This is the front closure of an underwater lamp. It holds the glass, keeps the water out and fixes the lamp to its bracket.

Take the lamp's shoulder as zero and measure forward. A bracket plate 3.04 mm thick lies on the shoulder, with a 33.4 mm hole. Through it comes the lamp's nose: M33 x 1 thread up to 11 mm, then a 31 mm land up to 16 mm, where the nose ends. The land has an O-ring of 1.5 mm cord between 13 and 15 mm. The LEDs sit in a 25 mm cup in the nose. The glass is a toughened disc, 31 x 3 mm, and no metal may touch its back. The next lamp's centre is 54 mm away, and your part has to turn on by hand beside it. It works under 8 m of sewage. Four per set makes 120 a year.

One turned cap can do all three jobs. It screws on to the nose and its rear face, 3.04 mm from the shoulder, clamps the bracket like a nut. I use 6061, which turns well and can be anodised against the sewage. It is 42 mm across, which leaves 12 mm to its neighbour for fingers.

Past the thread is a relief groove, then a smooth 31.1 mm bore. The O-ring seals in that bore, so the seal does not depend on how far the cap is tightened.

The glass goes in from behind, against a lip at 19.6 mm, and is bonded. Its back then stands at 16.6 mm, 0.6 mm clear of the nose. Water pushes it inward with 0.0785 x 755 = 59 N, and the bond round its rim carries that at 59/292 = 0.2 MPa. The opening is 27 mm, wider than the LED cup, and flares to 33 mm at the front.

The model, in build123d:

```python
"""Lamp bezel. z = 0 at the lamp's shoulder, and forward is -z."""

from build123d import *

LEAD = 0.5  # lead-in of bores and shaft ends
WINDOW_T = 3
NOSE_LAND = 5
NOSE_GAP = 0.6
LAMP_BEZEL_D = 42
LAMP_BEZEL_L = 22
LAMP_THREAD = 33
LAMP_NOSE = 11
BRACKET_T = 3.04


def half_section(*corners):
    """Half the section of a turned piece, from corners (diameter, z) or (diameter, z, chamfer)."""
    plain = [Vector(c[0] / 2, c[1]) for c in corners]
    points = []
    for k, corner in enumerate(corners):
        if len(corner) > 2 and corner[2]:
            points += [plain[k] + (plain[n % len(plain)] - plain[k]).normalized() * corner[2] for n in (k - 1, k + 1)]
        else:
            points.append(plain[k])
    return Plane.XZ * Face(Wire.make_polygon(points))


class Groove(BasePartObject):
    """A ring between two diameters, from z upward, cut away."""

    def __init__(self, d0, d1, z, width):
        super().__init__(Solid.revolve(half_section((d0, z), (d1, z), (d1, z + width), (d0, z + width)), 360, Axis.Z), mode=Mode.SUBTRACT)


d = LAMP_BEZEL_D
start = -BRACKET_T
length = LAMP_BEZEL_L
thread = LAMP_THREAD
nose = LAMP_NOSE

seat, bore = -nose - NOSE_LAND - NOSE_GAP - WINDOW_T, thread - 1.9
with BuildPart() as cap:
    revolve(half_section((thread, start, LEAD), (d, start, 1), (d, -length, 2), (thread, -length), (thread - 6, seat - 1.5), (thread - 6, seat), (bore, seat), (bore, -nose - 1, 0.45), (thread, -nose - 1)), Axis.Z)
    Groove(thread - 1, thread + 0.4, -nose - 1, 2.5)  # thread relief

result = cap.part
```
